This ring sits at each end of a ball nut and keeps ice and grit out of it. If the balls are ever lost, it must also carry the screw's thrust: 25 kN, toward the shoulder behind it.

The hardened screw is 68 mm over its crest. Its right-hand track has a 6.35 mm lead and a round groove, 4.1 mm across, centred on a 68.69 mm circle.

Measure from the ring's open face. The seat in the nut is 74 mm in diameter and ends on a shoulder at 12 mm. Two M3 tapped holes come through the nut's wall at 8 mm, opposite each other. One lies in line with the point where the track's centre crosses the open face.

In normal running the ring turns about the screw at up to 416 rpm and must not load it. Yearly need: 80.

A plain lip would clean only the crest, while ice packs into the groove. So I leave a helical rib in the bore that follows the track. Phosphor bronze scrapes without scoring the hardened screw.

The rib's radius is 0.2 mm less than the groove's, and the bore clears the crest by 0.2 mm, so the balls carry everything until they are gone. Then the rib takes over. It is 3.7 mm wide at its root and about 1.9 turns long: 25,000 / (π × 68.4 × 3.7 × 1.9) = 17 MPa in shear.

The ring is turned from tube and the rib is cut like a thread. Where a thread runs out at a face it leaves a feather edge, which could tear off into the balls. I mill both ends blunt, 1.5 mm deep.

The outside is 73.9 mm, an easy fit in the seat. Two dimples, 1.2 mm deep, take the points of set screws, which hold the rib in phase with the track.

CAD program (CadQuery, mm):

```python
"""Outer wiper."""

import math
import cadquery as cq


def polar(radius, angle, centre=(0, 0)):
    return centre[0] + radius * math.cos(math.radians(angle)), centre[1] + radius * math.sin(math.radians(angle))


LEAD = 6.35
TRACK = 4.1  # across the round ball groove; it is turned and hardened, but not ground
TRACK_SHIFT = 0.09  # on the circle of a screw's track and off that of its nut's, so that the balls bear at 47 degrees
OUTER_D, OUTER_CIRCLE = 68, 68.6
STOP_PLAY = 0.1
RIB_PLAY = 0.2
OUTER_RIB_BORE = 65.2
OUTER_WIPER_D = 74
OUTER_WIPER_LENGTH = 12
OUTER_WIPER_RIB = (OUTER_CIRCLE + TRACK_SHIFT, OUTER_D, -7.5, 3)  # circle, crest, start, turns; both ends lie clear of the ring
RIB_TRIM, RIB_TRIM_DEPTH, RIB_TRIM_WIDTH = (0.7, 2), 1.5, 5  # an outer wiper's rib is milled off where its middle lies so far beyond a face
WIPER_SCREW = 3
WIPER_DIMPLE = 1.2
OUTER_DIMPLES_AT = 8
OUTER_WIPER_FACES = [(0, -1), (OUTER_WIPER_LENGTH, 1)]


def dimple(angle):
    """The room that a radial dimple takes, with the drill's point."""
    x, r = OUTER_WIPER_D / 2, (WIPER_SCREW + 0.1) / 2
    return (
        cq.Workplane("XY", origin=(0, 0, OUTER_DIMPLES_AT))
        .polyline([(x, 0), (x, r), (x - WIPER_DIMPLE, r), (x - WIPER_DIMPLE - 0.6 * r, 0)])
        .close()
        .revolve(360, (0, 0), (1, 0))
        .rotate((0, 0, 0), (0, 0, 1), angle)
    )


def rib_gaps(circle, crest, start, turns):
    """The room for a screw's land, turn by turn; it leaves a round rib in a bore."""
    r = TRACK / 2 - RIB_PLAY
    root = math.degrees(math.acos(((circle - crest) / 2 - RIB_PLAY) / r))
    low = [polar(r, 180 - angle, (circle / 2, 0)) for angle in (10, 45, root)]
    high = [(x, LEAD - z) for x, z in low]
    helix = cq.Wire.makeHelix(LEAD, LEAD, circle / 2)
    turn = (
        cq.Workplane("XZ")
        .moveTo(*low[0])
        .threePointArc(low[1], low[2])
        .lineTo(*high[2])
        .threePointArc(high[1], high[0])
        .close()
        .sweep(cq.Workplane(obj=helix), isFrenet=True, clean=False)
        .val()
    )
    # the track passes +X at Z = 0
    angle = 360 * start / LEAD
    return [turn.moved(cq.Location((0, 0, start + k * LEAD), (0, 0, 1), angle)) for k in range(turns)]


def rib_end(crest, face, way):
    """What the mill takes from a rib, so that it ends bluntly in the face that looks that way."""
    first, last = sorted(360 * (face + way * beyond) / LEAD for beyond in RIB_TRIM)
    middle = (first + last) / 2
    r, half = (crest - RIB_TRIM_WIDTH) / 2 + 2 * RIB_PLAY, RIB_TRIM_WIDTH / 2
    return (
        cq.Workplane("XY", origin=(0, 0, face))
        .moveTo(*polar(r + half, first))
        .threePointArc(polar(r + half, middle), polar(r + half, last))
        .threePointArc(polar(half, last + 90, polar(r, last)), polar(r - half, last))
        .threePointArc(polar(r - half, middle), polar(r - half, first))
        .threePointArc(polar(half, first - 90, polar(r, first)), polar(r + half, first))
        .close()
        .extrude(-way * RIB_TRIM_DEPTH)
    )


ring = (
    cq.Workplane("XY")
    .circle((OUTER_WIPER_D - STOP_PLAY) / 2)
    .circle(OUTER_RIB_BORE / 2)
    .extrude(OUTER_WIPER_LENGTH)
    .edges("%CIRCLE")
    .chamfer(0.3)
)
for angle in (0, 180):
    ring = ring.cut(dimple(angle))
for face, way in OUTER_WIPER_FACES:
    ring = ring.cut(rib_end(OUTER_D, face, way))
for gap in rib_gaps(*OUTER_WIPER_RIB):
    ring = ring.cut(cq.Workplane(obj=gap), clean=False)

result = ring
```
